Two of these cubes sit on the front corners of a toy car, each holding an eye, and children also use them as ordinary blocks of a 20 mm system on a 10 mm grid, so 60,000 are needed a year. Below, each plugs into a tower only 10 mm wide, whose sockets are 6.9 mm between their ribs, and it overhangs the tower outward by 10 mm; in front, the eye has two studs, 6.98 mm square at the root and 4 mm long, one 5 mm left of the face's centre and 5 mm above it, the other 5 mm right and 5 mm below. The same cube must serve the left and the right corner, and it must survive a fall from a table.

Only half the cube stands on the tower, and it plugs in with a single stud, in one corner cell of its underside; being square, the stud also stops the cube from turning. For the other side of the car the cube is turned by 90°. That works because all four sides have the same two sockets, upper left and lower right, where the eye's studs go.

The top has four sockets and the underside three beside the stud. Together they hollow the cube out to outer walls of 1.4 mm and partitions and a middle floor of 1 mm, so it stays light and cools evenly. Ribs in the sockets do the gripping.

ABS is tough and shrinks little, which the 0.08 mm tight stud needs. Cavity and core form the upright sockets, and four slides the sides. The socket over the stud is cored from the side alone, so that the stud has a closed floor above it. Edges are rounded to 0.5 mm.

The part in FreeCAD (millimetres):

```python
"""Eye cube."""

import math
import FreeCAD as App
import Part
from FreeCAD import Vector

GRID = 10
BLOCK = 2 * GRID
SKIN = 1.4  # outer walls, at a socket's mouth
PARTITION = 1
SOCKET = 6.9  # between the crests of the ribs, at the mouth of every socket, upright or sideways
GRIP = 0.08  # interference of studs on the ribs; their mould steel is tuned by trial to within 0.03
STUD = SOCKET + GRIP  # at the root of every stud
STUD_H = 5
STUD_BORE = 4.2
RIB_W = 1.3
RIB_PITCH = 3.2
FLOOR_RIB_L = 7.5
DIVIDER = 1.5  # between two windows
EDGE_R = 0.5
LEAD_IN = 0.4
DRAFT = 0.6  # degrees, in sockets, and on studs and ribs
WALL_DRAFT = 1
COMPASS = {"E": 0, "N": 90, "W": 180, "S": 270}


def turned(angle):
    """A turn about the z axis."""
    return App.Placement(Vector(0, 0, 0), App.Rotation(Vector(0, 0, 1), angle))


def slab(x0, x1, y0, y1, z0, z1, draft=DRAFT):
    """A drafted rectangular block or pocket that has its full size at z0."""
    wires = []
    for z in (z0, z1):
        d = abs(z - z0) * math.tan(math.radians(draft))
        corners = [
            Vector(x0 + d, y0 + d, z),
            Vector(x1 - d, y0 + d, z),
            Vector(x1 - d, y1 - d, z),
            Vector(x0 + d, y1 - d, z),
        ]
        wires.append(Part.makePolygon(corners + corners[:1]))
    return Part.makeLoft(wires, True, True)


def square_boss(size, corner, z0, z1, draft=DRAFT):
    """A drafted square boss or core pin with round corners, on the z axis, that has its full size at z0."""
    pin = slab(-size / 2, size / 2, -size / 2, size / 2, z0, z1, draft)
    return pin.makeFillet(corner, [e for e in pin.Edges if e.BoundBox.ZLength > abs(z1 - z0) / 2])


def rib(side, y, depth, draft=DRAFT):
    """A round-nosed rib on one side of a socket, which has its nominal width at z = 0 and widens towards depth."""
    x = SOCKET / 2 + RIB_W / 2
    wires = []
    for z in (0, depth):
        r = RIB_W / 2 + abs(z) * math.tan(math.radians(draft))
        nose = Part.Arc(Vector(x, y + r, z), Vector(x - r, y, z), Vector(x, y - r, z)).toShape()
        back = Part.makePolygon([
            Vector(x, y - r, z),
            Vector(GRID / 2, y - r, z),
            Vector(GRID / 2, y + r, z),
            Vector(x, y + r, z),
        ])
        wires.append(Part.Wire([nose] + back.Edges))
    return Part.makeLoft(wires, True, True).transformed(turned(COMPASS[side]).toMatrix())


def socket(ribbed, depth):
    """The pocket of one grid cell, open at z = 0 (negative depth: it runs down). Partitions carry two ribs, outer walls a low bead."""
    east, north, west, south = (GRID / 2 - (PARTITION / 2 if side in ribbed else SKIN) for side in COMPASS)
    pocket = slab(-west, east, -south, north, 0, depth)
    ribs = []
    for side in COMPASS:
        for y in ((-RIB_PITCH / 2, RIB_PITCH / 2) if side in ribbed else (0,)):
            ribs.append(rib(side, y, depth))
    return pocket.cut(ribs)


def window(ribbed, open_to=""):
    """A socket through an outer wall, which lies on z = 0 and is seen from +z; on the sides open_to it reaches to the floor behind it."""
    east, north, west, south = (GRID / 2 - PARTITION / 2 if side in open_to else GRID / 2 - DIVIDER / 2 if side in ribbed else SOCKET / 2 for side in COMPASS)
    depth = SKIN + 0.3
    cutter = Part.makeBox(west + east, south + north, depth, Vector(-west, -south, -depth))
    return cutter.cut([rib(side, y, -depth, 0) for side in ribbed for y in (-RIB_PITCH / 2, RIB_PITCH / 2)])


def wall_face(x, y, z):
    """The place of a window or rib on an upright wall that faces +x; its y points up."""
    return App.Placement(Vector(x, y, z), App.Rotation(Vector(1, 1, 1), 120))


def floor_ribs():
    """Two ribs on a floor that lies in the xz plane, behind a window at z = 0."""
    r = RIB_W / 2
    top = (GRID - SOCKET) / 2
    ribs = []
    for x in (-RIB_PITCH / 2, RIB_PITCH / 2):
        crest = Part.Arc(Vector(x + r, top - r, 0), Vector(x, top, 0), Vector(x - r, top - r, 0)).toShape()
        foot = Part.makePolygon([
            Vector(x - r, top - r, 0),
            Vector(x - r, 0, 0),
            Vector(x + r, 0, 0),
            Vector(x + r, top - r, 0),
        ])
        ribs.append(Part.Face(Part.Wire([crest] + foot.Edges)).extrude(Vector(0, 0, -FLOOR_RIB_L)))
    return ribs


def rounded_square(size, corner, z):
    """The outline of a square with round corners, at height z."""
    h = size / 2
    c = h - corner
    m = c + corner * math.sqrt(0.5)
    edges = []
    for angle in COMPASS.values():
        rotation = App.Rotation(Vector(0, 0, 1), angle)
        a, b, mid, end = (rotation.multVec(Vector(x, y, z)) for x, y in ((h, -c), (h, c), (m, m), (c, h)))
        edges += [Part.LineSegment(a, b).toShape(), Part.Arc(b, mid, end).toShape()]
    return Part.Wire(edges)


def stud(size=STUD, height=STUD_H, bore=STUD_BORE, corner=0.6, draft=DRAFT):
    """A hollow square stud on z = 0."""
    wires = []
    for z, inset in ((0, 0), (height - LEAD_IN, 0), (height, LEAD_IN)):
        d = z * math.tan(math.radians(draft)) + inset
        wires.append(rounded_square(size - 2 * d, corner - d, z))
    peg = Part.makeLoft(wires, True, True)
    return peg.cut(square_boss(bore, EDGE_R, height, 0, WALL_DRAFT))


STUD_CELL = 90  # the corner of a cube that carries its stud, as a turn from the corner at +x, +y
CELL_DEPTH = GRID - PARTITION / 2


def cube_pockets(top):
    cell = socket("WS", -CELL_DEPTH if top else CELL_DEPTH)
    cell = cell.translated(Vector(GRID / 2, GRID / 2, BLOCK if top else 0))
    return [cell.transformed(turned(turn).toMatrix()) for turn in COMPASS.values() if top or turn != STUD_CELL]


def cube_windows(turn):
    """Each side has a socket at its upper left and its lower right; the one over the stud is cored from the side alone."""
    upper = window("E", "S")
    lower = socket("WN", -CELL_DEPTH) if turn == STUD_CELL else window("W", "N")
    return [
        upper.transformed((turned(turn) * wall_face(GRID, -GRID / 2, 1.5 * GRID)).toMatrix()),
        lower.transformed((turned(turn) * wall_face(GRID, GRID / 2, GRID / 2)).toMatrix()),
    ]


cube = Part.makeBox(BLOCK, BLOCK, BLOCK, Vector(-BLOCK / 2, -BLOCK / 2, 0))
cube = cube.makeFillet(EDGE_R, cube.Edges)
cube = cube.cut(cube_pockets(True) + cube_pockets(False))
for turn in COMPASS.values():
    cube = cube.cut(cube_windows(turn))
    places = [turned(turn) * wall_face(GRID, -GRID / 2, GRID)]
    if turn != STUD_CELL:
        places.append(turned(turn) * wall_face(GRID, GRID / 2, GRID) * turned(180))
    for place in places:
        cube = cube.fuse([r.transformed(place.toMatrix()) for r in floor_ribs()])
stud_place = turned(STUD_CELL) * App.Placement(Vector(GRID / 2, GRID / 2, 0), App.Rotation(Vector(1, 0, 0), 180))
cube = cube.fuse(stud().transformed(stud_place.toMatrix()))

result = cube.removeSplitter()
Part.show(result)
```
